Design the insulator for the ends of a stepper's wound stator. One part must serve both ends: 40,000 a year.

Measure from the axis and the stack's end. The stack has eight poles, 9 mm wide, with 2 mm haunches, shoe backs at 27.2 mm and yoke flats at 37.5 mm. Slot liners 0.5 mm thick stand 1.4 mm out of every slot. Coils of 1.2 mm wire, wound under tension, rise 8.9 mm and must not slip inwards or outwards.

At the rear, a ring board, bore 53 mm, rests 12 mm above. It must be centred, at one angle only; its 4.6 mm notches lie at 0, 90 and 225°. Each coil's ends rise to it 7.05 mm left of the pole's middle, 28.45 mm out, and 10.95 mm right, 36.25 mm out.

The cap's room lies between a 52.2 mm boss and flats 39 mm out, leaning in 2.5°.

Coils that may slip neither way need a wall on each side. A cheek 18 mm wide stands at the inner end of every pole and a rim runs round the outside, both about 1.45 mm thick with tops at 12 mm. They pass the 8.9 mm end turns and carry the ring board on their tops.

The plate under the coils is 1.4 mm thick, level with the liners' ends, and its eight windows repeat the slots so that the liners pass through. Its eight-sided outline, 38.4 mm to the flats, leaves the plate 0.6 mm to the cap. The cap leans in faster than the rim, so the rim's top has only about 0.15 mm, the tightest spot.

Pairs of ribs form 1.4 mm grooves that hold the wire ends under the board's holes. Three tabs, 4 mm wide, enter the board's notches; their uneven angles allow one angle only.

I mould it in PA6-GF30, which is stiff enough for the winding tension. Every wall rises from the plate with draft, so the tool opens straight, without slides.

The model, in CadQuery:

```python
"""End insulator. . z = 0 lies on the stack's end; rim and cheeks keep the end turns in and carry the junction board."""

import math
import cadquery as cq

CAP_ROOM_R = 4
BORE_D = 50
POLES, POLE_W, SHOE_BACK, YOKE, SLOT_MOUTH = 8, 9, 27.2, 37.5, 3.3
HAUNCH = 2  # at 45 degrees between shoe and pole: it leads the outer teeth's flux into the pole
LINER_T = 0.5
LINER_PLAY = 0.05
LINER_YOKE_R = 2.5
LINED = LINER_PLAY + LINER_T
PLATE_T, PLATE_FLATS, PLATE_BORE_FLATS, RIM_H, RIM_DRAFT, CHEEK_W = 1.4, 38.4, 26.3, 12, 0.5, 18
GROOVE_W, GROOVE_RIB, GROOVE_REACH = 1.4, 1, 0.1  # a groove holds each coil's end under its hole in the junction board
TAB_W, TAB_H, TAB_ANGLES = 4, 1.4, (0, 90, 225)  # three tabs centre that board and clock it
WIRE_PITCH = 1.3
WIRE_PLAY = 0.7
LAYER_TURNS = (6, 5, 5, 5, 5)
ROW_IN, LAYER_IN = SHOE_BACK + LINED + WIRE_PLAY, POLE_W / 2 + LINED + WIRE_PLAY
COIL_START = (LAYER_IN + WIRE_PITCH, ROW_IN)  # the first wire lies at the foot of the haunch
COIL_FINISH = (-LAYER_IN - (len(LAYER_TURNS) - 1) * WIRE_PITCH, ROW_IN + LAYER_TURNS[0] * WIRE_PITCH)
TAB_PLAY = 0.1


def turned(point, angle):
    c, s = math.cos(math.radians(angle)), math.sin(math.radians(angle))
    return (point[0] * c - point[1] * s, point[0] * s + point[1] * c)


def around(points, count):
    """The points, repeated evenly about the axis."""
    return [turned(p, 360 / count * k) for k in range(count) for p in points]


def octagon(flats, radius=0):
    half = flats * (math.sqrt(2) - 1)
    corners = around([(flats, -half), (flats, half)], 4)
    sketch = cq.Sketch().polygon(corners + corners[:1])
    return sketch.vertices().fillet(radius).reset() if radius else sketch


def slot_corners():
    """One winding slot, between the pole on +Y and the next one clockwise, from mouth to mouth."""
    half = 180 / POLES
    pole = POLE_W / 2
    tip = SHOE_BACK * math.tan(math.radians(half)) - SLOT_MOUTH / 2 / math.cos(math.radians(half))
    side = [(tip, SHOE_BACK), (pole + HAUNCH, SHOE_BACK), (pole, SHOE_BACK + HAUNCH), (pole, YOKE)]
    return side + [(YOKE * math.tan(math.radians(half)), YOKE)] + [turned((-x, y), -2 * half) for x, y in side[::-1]]


def slot_with_mouth():
    mouth = [turned((x, BORE_D / 2 - 1.5), -180 / POLES) for x in (SLOT_MOUTH / 2, -SLOT_MOUTH / 2)]
    return slot_corners() + mouth


TAIL_START, TAIL_FINISH = ((-x, y) for x, y in (COIL_START, COIL_FINISH))  # as the rear insulator and the junction board see them
CHEEK_FACE, RIM_FACE = SHOE_BACK + LINED, YOKE - LINED


def bar(x0, x1, y0, y1, start, end, angle):
    """A bar from one height to another; it narrows on its way by the draft angle."""
    return (
        cq.Workplane("XY", origin=((x0 + x1) / 2, (y0 + y1) / 2, start))
        .rect(abs(x1 - x0), abs(y1 - y0))
        .extrude(end - start, taper=angle)
    )


def rotated(body, angle):
    return body.rotate((0, 0, 0), (0, 0, 1), angle)


# plate
insulator = (
    cq.Workplane("XY")
    .placeSketch(octagon(PLATE_FLATS, CAP_ROOM_R))
    .extrude(PLATE_T)
    .cut(cq.Workplane("XY").placeSketch(octagon(PLATE_BORE_FLATS)).extrude(PLATE_T))
)
yoke_corner = (YOKE * math.tan(math.radians(180 / POLES)), YOKE, PLATE_T / 2)
slot = (
    cq.Workplane("XY")
    .polyline(slot_with_mouth())
    .close()
    .extrude(PLATE_T)
    .edges(cq.selectors.NearestToPointSelector(yoke_corner))
    .fillet(LINER_YOKE_R + LINER_T)
)
for k in range(POLES):
    insulator = insulator.cut(rotated(slot, 360 / POLES * k))

# rim
rim_room = (
    cq.Workplane("XY", origin=(0, 0, PLATE_T))
    .placeSketch(octagon(RIM_FACE, LINER_YOKE_R))
    .extrude(RIM_H - PLATE_T, taper=-RIM_DRAFT)
)
rim = (
    cq.Workplane("XY", origin=(0, 0, PLATE_T))
    .placeSketch(octagon(PLATE_FLATS, CAP_ROOM_R))
    .extrude(RIM_H - PLATE_T, taper=RIM_DRAFT)
    .cut(rim_room)
)
insulator = insulator.union(rim)

# cheeks and grooves
pole_parts = [bar(-CHEEK_W / 2, CHEEK_W / 2, PLATE_BORE_FLATS, CHEEK_FACE, PLATE_T, RIM_H, RIM_DRAFT)]
for (x, y), root in ((TAIL_START, CHEEK_FACE - 0.5), (TAIL_FINISH, RIM_FACE + 0.5)):
    for side in (-1, 1):
        x0, x1 = x + side * GROOVE_W / 2, x + side * (GROOVE_W / 2 + GROOVE_RIB)
        reach = y + math.copysign(GROOVE_REACH, root - y)
        pole_parts.append(bar(x0, x1, root, reach, PLATE_T, RIM_H, RIM_DRAFT))
for k in range(POLES):
    for part in pole_parts:
        insulator = insulator.union(rotated(part, 360 / POLES * k))

# tabs
tab = bar(-TAB_W / 2, TAB_W / 2, PLATE_BORE_FLATS + TAB_PLAY, CHEEK_FACE - TAB_PLAY, RIM_H, RIM_H + TAB_H, 5)
for a in TAB_ANGLES:
    insulator = insulator.union(rotated(tab, a))

result = insulator
```
